- The last gear of a reducer: takes power from a pinion and turns the output shaft at 308 rpm, in both directions.
- Datum: the shaft's shoulder, against which the wheel sits.
- Shaft: seat 65.04 mm; key 18 x 11 x 70, sunk 7 mm in the shaft, centred at 38 mm.
- A spacer, 76 mm outside, bears on the wheel 76 mm from the datum.
- Pinion: 21 teeth, normal module 2.5, pressure angle 20°, helix 16.45° right-hand, 66 mm wide, centred at 38 mm; shaft centres 116 mm.
- Ratio of this pair: 3.24.
- Torque 670 N m with moderate shocks; endwise push 2.2 kN.
- Splashed with mineral oil.
- Quantity: 600 a year.

21 × 3.24 gives 68 teeth, which shares no factor with 21. At 116 mm centres the pitch diameter is 177 mm. The helix is the same angle as the pinion's, with the opposite hand.

The teeth are 60 mm wide, so they stay inside the 66 mm width of the pinion. I turn the blank from 31CrMoV9, broach the keyway, finish-hob the teeth and nitride them. There is no quench to distort the flanks. The bore is ground afterwards, true to the pitch line.

The hub is 100 mm in diameter and fills the 76 mm between shoulder and spacer. The key passes 670 / 0.0325 = 20.6 kN. Over 52 mm of straight flank and 3.5 mm of height that is 113 MPa, before counting the grip of the 0.04 mm interference. The body is solid from hub to teeth, so the rim is well supported.

CAD program (build123d, mm):

```python
"""Output wheel. z runs along the shaft: its shoulder, the datum, is at z = 35, and the spacer bears at z = 111."""

import math
from build123d import *

CENTRES = 116
M1, Z1, Z2, MESH1 = 2, 41, 72, 183
M2, Z3, Z4, MESH2 = 2.5, 21, 68, 73
HELIX1 = math.degrees(math.acos(M1 * (Z1 + Z2) / (2 * CENTRES)))
HELIX2 = math.degrees(math.acos(M2 * (Z3 + Z4) / (2 * CENTRES)))
PRESSURE_ANGLE, BACKLASH, HUB_R = 20, 0.1, 3  # each gear's share of the backlash; the radius at its hub
BEVEL = 30  # on the pinions' tooth ends: it leads them into mesh, and leaves no acute corner to chip
FIRST_PINION = (M1, Z1, -HELIX1, MESH1, 38)
OUTPUT_WHEEL = (M2, Z4, -HELIX2, MESH2, 60)
PULL_D, PULL_CORE, PULL_TAP, PULL_DRILL = 8, 6.8, 16, 20  # two M8 puller threads in each gear of the first pair
OUT_HUB = (35, 111, 100)
OUT_SEAT = 65
OUT_KEY = (18, 11, 70, 7, 4.4)
UP = (Align.CENTER, Align.CENTER, Align.MIN)


def polar(d, angle):
    return d / 2 * math.cos(math.radians(angle)), d / 2 * math.sin(math.radians(angle))


def rounded(points):
    """A face from corners (u, v) or (u, v, radius)."""
    with BuildSketch() as face:
        with BuildLine():
            Polyline([p[:2] for p in points], close=True)
        make_face()
        for p in points:
            if len(p) > 2:
                fillet(face.vertices().sort_by_distance((*p[:2], 0))[0], p[2])
    return face.sketch


def turned(profile):
    """A body of revolution about z from corners (diameter, z) or (diameter, z, radius)."""
    with BuildPart() as body:
        with BuildSketch(Plane.XZ):
            add(rounded([(d / 2, *rest) for d, *rest in profile]))
        revolve(axis=Axis.Z)
    return body.part


def drilled(d, depth, thread=None, tapped=0):
    """A blind hole down from z = 0 with its drill point, and a plain thread in its mouth."""
    mouth = [(thread, 0), (thread, -tapped), (d, -tapped)] if thread else [(d, 0)]
    return turned([(0, 0), *mouth, (d, -depth), (0, -depth - d / 2 * math.tan(math.radians(20)))])


def pitch_d(gear):
    return gear[0] * gear[1] / math.cos(math.radians(gear[2]))


def tip_d(gear):
    return pitch_d(gear) + 2 * gear[0]


def face_ends(gear):
    return gear[3] - gear[4] / 2, gear[3] + gear[4] / 2


def lead(gear):
    return math.pi * pitch_d(gear) / math.tan(math.radians(gear[2]))


def teeth(gear):
    """Involute helical teeth with the root that a hob leaves. At mid-face a tooth points along +x."""
    m, z, helix, _, width = gear
    r, alpha = pitch_d(gear) / 2, math.atan(math.tan(math.radians(PRESSURE_ANGLE)) / math.cos(math.radians(helix)))
    half_gap, corner = math.pi * r / z / 2 + BACKLASH / 2, 0.28 * m
    deep = 1.25 * m - corner
    flank = []  # radius, and angle from the middle of the gap
    for slide in (k / 4 * deep / math.tan(alpha) for k in (0, 0.5, 1.2, 2.4, 4)):
        reach = 1 + corner / math.hypot(slide, deep)
        roll = (slide - half_gap + deep * math.tan(alpha) + corner / math.cos(alpha)) / r
        flank.append((math.hypot(slide * reach, r - deep * reach), math.atan2(slide * reach, r - deep * reach) - roll))
    form = flank[-1][0]
    for radius in (form + (r + m - form) * k / 5 for k in range(1, 6)):
        press = math.acos(r * math.cos(alpha) / radius)
        flank.append((radius, half_gap / r + math.tan(press) - press - math.tan(alpha) + alpha))
    twist = 360 * width / lead(gear)
    gaps = [[[polar(2 * radius, (k + 0.5) * 360 / z - twist / 2 + side * math.degrees(angle)) for radius, angle in flank] for side in (-1, 1)] for k in range(z)]
    edges = []
    for (left, right), (after, _) in zip(gaps, gaps[1:] + gaps[:1]):
        edges += [Edge.make_spline(left[::-1] + right), Edge.make_line(right[-1], after[-1])]
    return Pos(0, 0, face_ends(gear)[0]) * Solid.extrude_linear_with_rotation(Face(Wire(edges)), (0, 0, 0), (0, 0, width), twist)


def bevel(gear, way, to=None):
    """From under the root out to the tip, or to a diameter, on the face that looks this way."""
    d, z, to = tip_d(gear) - 4.8 * gear[0], face_ends(gear)[way > 0], to or tip_d(gear)
    return [(d, z), (to, z - way * (to - d) / 2 * math.tan(math.radians(BEVEL)))]


def bevelled(gear):
    clear = tip_d(gear) + 2
    with BuildPart() as pinion:
        add(teeth(gear))
        for way in (-1, 1):
            add(turned([*bevel(gear, way, clear), (clear, face_ends(gear)[way > 0] + way)]), mode=Mode.SUBTRACT)
    return pinion.part


def puller_holes(gear, circle, way):
    """On one face of a gear, a quarter turn from its keyway."""
    return [Plane((0, side * circle / 2, face_ends(gear)[way > 0]), z_dir=(0, 0, way)) for side in (-1, 1)]


gear = OUTPUT_WHEEL
hub = OUT_HUB
bore = OUT_SEAT
key = OUT_KEY
pull = None

start, end, d = hub
with BuildPart() as wheel:
    add(bevelled(gear) if gear == FIRST_PINION else teeth(gear))
    with Locations((0, 0, start)):
        Cylinder(d / 2, end - start, align=UP)
        roots = [e for e in wheel.edges().filter_by(GeomType.CIRCLE) if start < round(e.center().Z) < end]
        if roots:
            fillet(roots, HUB_R)
        Box(bore / 2 + key[4], key[0], end - start, align=(Align.MIN, Align.CENTER, Align.MIN), mode=Mode.SUBTRACT)
    add(turned([(0, start), (bore + 2, start), (bore, start + 1), (bore, end - 1), (bore + 2, end), (0, end)]), mode=Mode.SUBTRACT)
    if pull:
        with Locations(*puller_holes(gear, *pull)):
            add(drilled(PULL_CORE, PULL_DRILL, PULL_D, PULL_TAP), mode=Mode.SUBTRACT)

result = wheel.part
```
